Two shafts steer the grating of a spectrophotometer, and each turns in one of these bearings, pressed into an aluminium housing. The seat is reamed to 9.00 mm through at least 11.5 mm of metal, under a flat boss face at least 15 mm across; the journal measures 5.98 mm, and the part that turns with it runs on a thrust face 3 mm above the boss. Under that face the bearing has 15 mm: there sits the spring washer of one shaft, and 0.25 mm lower the shoulder of the other. One shaft is pulled down with 40 N to give friction, the other must not rock, as 0.02 mm of play already shifts the wavelength by 0.6 nm. Turning is slow and by hand, at 5 to 35 °C, and 6,000 are needed a year.

Slow turning under light load suits a plain bearing, and free-cutting brass runs well against a steel journal. It is turned from bar, with bore and seat in one chucking so that they share an axis.

The seat is 9.04 mm across, up to 0.01 mm less, which leaves 0.03 to 0.04 mm of press in the 9.00 mm hole. Pressing closes the bore, so it is reamed again to 6 mm in place; that restores the 0.02 mm of play. A 0.3 mm chamfer leads it in.

Length keeps the shaft upright: over 15 mm, that play lets it lean by 0.02/15, under 0.08 degrees. The flange is 12 mm across and 3 mm high. It stops the bush on the boss and spreads the 40 N over 85 mm², about 0.5 MPa.

The model, in build123d:

```python
"""Bush, flange up: z = 0 is its lower end, and the boss face lies at z = 12."""

from build123d import *

SHAFT_D = 6
BUSH_D, BUSH_FIT, BUSH_L, BUSH_FLANGE, BUSH_COLLAR = 9, 9.04, 15, 12, 3


def outline(*corners):
    """A face through corners (u, v) or (u, v, radius)."""
    with BuildSketch() as sketch:
        with BuildLine():
            Polyline([c[:2] for c in corners], close=True)
        make_face()
        for u, v, radius in (c for c in corners if len(c) == 3):
            fillet(sketch.vertices().sort_by_distance((u, v, 0))[0], radius)
    return sketch.sketch


def turned(*corners):
    """A solid of revolution through corners (r, z)."""
    with BuildPart() as part:
        with BuildSketch(Plane.XZ):
            add(outline(*corners))
        revolve(axis=Axis.Z)
    return part.part


BREAK = 0.3  # chamfer on turned ends
BUSH_PROFILE = [(BUSH_D / 2 - BREAK, 0), (BUSH_FIT / 2, BREAK), (BUSH_FIT / 2, BUSH_L - BUSH_COLLAR), (BUSH_FLANGE / 2, BUSH_L - BUSH_COLLAR), (BUSH_FLANGE / 2, BUSH_L)]

with BuildPart() as part:
    add(turned((0, 0), *BUSH_PROFILE, (0, BUSH_L)))
    Hole(SHAFT_D / 2)

result = part.part
```
